- Gripping face of a robot gripper's finger; two fingers close on a 45 mm cube with 140 N.
- Datum: the finger's heel (h = 0) and its mounting face.
- Finger: 18 mm wide, ending at h = 29.05. M3 x 8 screws reach 4.5 mm past the mounting face at h = 7.05 and 21.05.
- A 3 mm round pin and a 3 mm diamond pin reach 4 mm past it, at h = 14.05, 5 mm to each side of the middle.
- Cube: its side lies 10.5 mm from the mounting face when gripped. It has a dimple 6 mm wide and 4 mm deep at h = 22.55.
- The cube must not slide out if a learner bumps it.
- Each finger opens 6 mm.
- 600 a year.

Friction alone would let a bump shift the cube, so the pad carries a pin that enters the dimple. It is 5.9 mm across and 3 mm long. That leaves 0.1 mm of play to find the hole and 1 mm of free depth, so the flat faces meet first and take the 140 N. A 0.5 mm chamfer leads it in. When the finger opens 6 mm the pin is clear by 3 mm.

The pad is 10.5 mm thick, as the gap asks, and covers the finger's end: 18 mm wide and 29.05 mm high, standing on the heel.

Two blind M3 threads and two reamed 3 mm holes, 4.5 mm deep, are made from the back and leave the gripping face whole. The pins set the position; the screws only clamp.

Pad and pin are milled in one piece from aluminium flat bar, tumbled and anodised against wear.

The model, in FreeCAD:

```python
"""Finger pad. The finger's heel (h = 0) lies at Z = 60.95 and its mounting face at X = 33; the middle of the gripped cube is X = 0."""

import FreeCAD as App
import Part
from FreeCAD import Vector

PITCH = {3: 0.5, 4: 0.7, 5: 0.8, 6: 1, 8: 1.25, 10: 1.5}
LEAD = 0.5  # lead-in chamfer of seats, spigots and turned edges

BLOCK = 45
BLOCK_Z = 83.5
HEEL = BLOCK_Z - BLOCK / 2 - 0.05  # the block's back lies on the fingers' heels, so that it can't swivel on the pads' pins
FINGER_W, FINGER_X, PAD_Z, PAD_X = 18, (9, 40), (HEEL, 90), 33
PAD_SCREWS = [(0, 68), (0, 82)], 3, 8, 3.5  # points (y, z), d, length, grip
PAD_DOWEL_Y = 5
PAD_DOWEL_Z = 75
PAD_DOWELS = [(way * PAD_DOWEL_Y, PAD_DOWEL_Z) for way in (-1, 1)], 3, 11.5  # points (y, z), d, depth
DIMPLE_D, DIMPLE_DEPTH = 6, 4


def block(x, y, z):
    return Part.makeBox(x[1] - x[0], y[1] - y[0], z[1] - z[0], Vector(x[0], y[0], z[0]))


def sink(x, points, d, depth):
    """Round holes, sunk from x towards -X."""
    return [Part.makeCylinder(d / 2, depth + 0.5, Vector(x - depth, y, z), Vector(1, 0, 0)) for y, z in points]


def tap(x, points, d, length, grip):
    """The blind tapped holes of a pattern of screws. The thread starts at x; the heads bear at grip above it."""
    tapped = length - grip + 2 * PITCH[d]
    drilled = tapped + 2 * PITCH[d]
    return sink(x, points, d - PITCH[d], drilled) + sink(x, points, d, tapped)


PAD_PIN = (DIMPLE_D - 0.1, DIMPLE_DEPTH - 1)

pad = block((BLOCK / 2, PAD_X), (-FINGER_W / 2, FINGER_W / 2), PAD_Z)

radius, length = PAD_PIN[0] / 2, PAD_PIN[1]
pin = Part.makeCylinder(radius, length - LEAD, Vector(BLOCK / 2, 0, BLOCK_Z), Vector(-1, 0, 0))
tip = Part.makeCone(radius, radius - LEAD, LEAD, Vector(BLOCK / 2 - length + LEAD, 0, BLOCK_Z), Vector(-1, 0, 0))
pad = pad.fuse(pin).fuse(tip).removeSplitter()

for hole in tap(PAD_X, *PAD_SCREWS) + sink(FINGER_X[1], *PAD_DOWELS):
    pad = pad.cut(hole)

result = pad.removeSplitter()
Part.show(result)
```
